An iris blade in our microscope objective needs a small pivot at each end, one pointing up and one down. With six blades that makes 12 per objective and 24,000 a year.

The blade is 0.05 mm spring strip with a 0.7 mm hole. The upper pivot turns in a blind hole, 1.2 mm in diameter and 1.1 deep. The lower one slides in a slot 1.2 mm wide through a floor 1.1 mm thick, and must not come out underneath, where a lens cell lies. Between floor and upper ring the blades have 0.45 mm of height, plus 0.1 mm of end play, and may lie anywhere in it. The pivots must never drop out of hole or slot.

The blades slide over each other, so hardly anything may stand up on the far side of the strip. Each pivot carries less than 1 N. It runs dry, near the light path.

At 24,000 a year and this size, I cold head the pin from stainless wire, shank and spigot in one blow, with no undercut. It is blackened because it sits by the light path.

The shank is 1.12 mm in diameter, which leaves 0.08 mm of play in hole and slot. It is 1.0 mm long. That is less than the 1.1 mm floor, so it can't come out below. With the blade at the far side of the 0.55 mm space, the shank bridges 0.50 mm and still stands 0.5 mm deep in its hole.

A spigot goes through the blade and the shank's shoulder, 0.21 mm wide all round, backs the strip. The spigot is headed at 0.6 mm so that it enters easily; riveting swells it to fill the 0.7 mm hole. The riveted head is 0.95 mm across and only 0.04 mm high, so the next blade can slide over it.

The part in OpenSCAD (millimetres):

```openscad
// Leaf pin, drawn as riveted into the blade; it is headed with a plain 0.6 spigot and no riveted head.

$fn = 96;

LEAF_T = 0.05;
PIN_HOLE = 1.2;
PIN_PLAY = 0.08;
PIN_H = 1.0;
PIN_D = PIN_HOLE - PIN_PLAY;
// the pin's spigot, and the flat head that it is riveted to
RIVET_D = 0.7;
RIVET_HEAD_D = 0.95;
RIVET_HEAD_H = 0.04;

// riveted head, spigot through the leaf, shoulder, shank: [diameter, z]
LEAF_PIN = [
    [RIVET_HEAD_D, -RIVET_HEAD_H],
    [RIVET_HEAD_D, 0],
    [RIVET_D, 0],
    [RIVET_D, LEAF_T],
    [PIN_D, LEAF_T],
    [PIN_D, LEAF_T + PIN_H],
    [0, LEAF_T + PIN_H],
    [0, -RIVET_HEAD_H]
];

// A round piece: its half section, revolved.
module turned(section) {
    rotate_extrude()
        polygon([for (p = section) [p[0] / 2, p[1]]]);
}

turned(LEAF_PIN);
```
